A track bed is made in two sections that are bolted together, taken apart for transport and joined again with their rails in line. This plate closes the end of a section; the same plate serves at the splice and at the bed's outer ends. From the floor and the centreline: two box beams, 120 mm wide, end on it at 300 mm either side, from 107 to 267 mm high. Covers hang outside the beams, down to 195 mm. A chain tray 236 mm wide passes over the middle at 185 mm. A gear guard under the carriage travels along the inside of one beam, 118 to 230 mm from the centreline, with its underside at 256 mm. The outer end plate is held by M16 screws at ±310 mm, 140 and 217 mm high. At the splice each beam brings a bending moment of 2.6 kN m. The frame is stress relieved after welding. Yearly need: 400.

One outline for all four places means one drawing and one cutting program. It is plasma-cut from 20 mm S235 plate and faced to 18 mm after welding and stress relief, since welding pulls it out of flat.

Eight 13.5 mm holes take M12 bolts. Ears reach 408 mm out, below the covers, and others rise inside the beams to 250 mm, so that bolts sit on both sides of each tube. The inner ears pass 6 mm under the gear guard, so they can't rise further. The moment opens the joint at the bottom. Over the 170 mm from the lower bolts to the top edge, 2.6 kN m makes 15 kN, shared by two bolts. Between the beams the plate stops at 165 mm, 20 mm under the tray.

Two 12 mm dowel holes, at ±190 mm, restore the alignment. One is reamed 0.03 under and the other 0.03 over. When two plates face each other, each grips one dowel and slips over the other.

Four M16 threads take the end plate. A 6 mm vent into each beam lets air out during welding and heating.

CAD program (build123d, mm):

```python
"""Section flange. Two of them face each other at the splice; each grips one dowel and slips over the other.

Drawn lying flat: X runs across the bed from its centreline, Y is the height above the floor, and the mating face is on Z = 0.
"""

from build123d import *

NEAR, FAR = -1, 1
SIDES = (NEAR, FAR)
BEAM_W, BEAM_H, BEAM_Y, BEAM_Z = 120, 160, 300, 187
BEAM_IN, BEAM_OUT = BEAM_Y - BEAM_W / 2, BEAM_Y + BEAM_W / 2
BEAM_TOP = BEAM_Z + BEAM_H / 2
FLANGE_T, FLANGE_BOTTOM, EAR_Y, EAR_TOP, NOTCH_Z = 18, 40, 408, 175, 165
INNER_EAR_Y, INNER_EAR_TOP = 195, 250  # for a bolt close under each rail
SPLICE_BOLTS = [(s * y, z) for s in SIDES for y, z in ((385, 150), (385, 95), (130, 100), (216, 230))]
SPLICE_DOWELS, DOWEL_D = [(s * 190, 100) for s in SIDES], 12  # reamed through both flanges, bolted up with the rail seats in line
END_BOLTS = [(s * 310, z) for s in SIDES for z in (217, 140)]
CLEAR = {4: 4.5, 6: 6.6, 8: 9, 10: 11, 12: 13.5, 16: 17.5}
PRESS, SLIP = 0.03, 0.03  # dowel holes are reamed so much under and over
VENT_D = 6
FLANGE_VENTS = [(s * 285, 180) for s in SIDES]
X, Y, Z = Vector(1, 0, 0), Vector(0, 1, 0), Vector(0, 0, 1)
CUT = Mode.SUBTRACT
ON_BASE = (Align.CENTER, Align.CENTER, Align.MIN)


def facing(at, way, across=None):
    """A place whose z points that way."""
    return Plane(at, x_dir=across or (Y if abs(way.X) > 0.5 else X), z_dir=way).location


def rods(d, starts, way, length, mode=Mode.ADD):
    with Locations(*[facing(at, way) for at in starts]):
        Cylinder(d / 2, length, align=ON_BASE, mode=mode)


def holes(d, points, z0, z1):
    rods(d, [(x, y, z0) for x, y in points], Z, z1 - z0, CUT)


def outline(points, r=0, plane=Plane.XY):
    with BuildSketch(plane) as sketch:
        with BuildLine():
            Polyline(*points, close=True)
        make_face()
        if r:
            fillet(sketch.vertices(), r)
    return sketch.sketch


def mirrored(half):
    return half + [(-u, v) for u, v in reversed(half)]


half = [(EAR_Y, FLANGE_BOTTOM), (EAR_Y, EAR_TOP), (BEAM_OUT, EAR_TOP), (BEAM_OUT, BEAM_TOP), (BEAM_IN, BEAM_TOP), (BEAM_IN, INNER_EAR_TOP), (INNER_EAR_Y, INNER_EAR_TOP), (INNER_EAR_Y, NOTCH_Z)]
with BuildPart() as part:
    extrude(outline(mirrored(half), 6), FLANGE_T, dir=Z)
    holes(CLEAR[12], SPLICE_BOLTS, 0, FLANGE_T)
    holes(DOWEL_D - PRESS, SPLICE_DOWELS[:1], 0, FLANGE_T)
    holes(DOWEL_D + SLIP, SPLICE_DOWELS[1:], 0, FLANGE_T)
    holes(VENT_D, FLANGE_VENTS, 0, FLANGE_T)
    holes(16, END_BOLTS, 0, FLANGE_T)

result = part.part
```
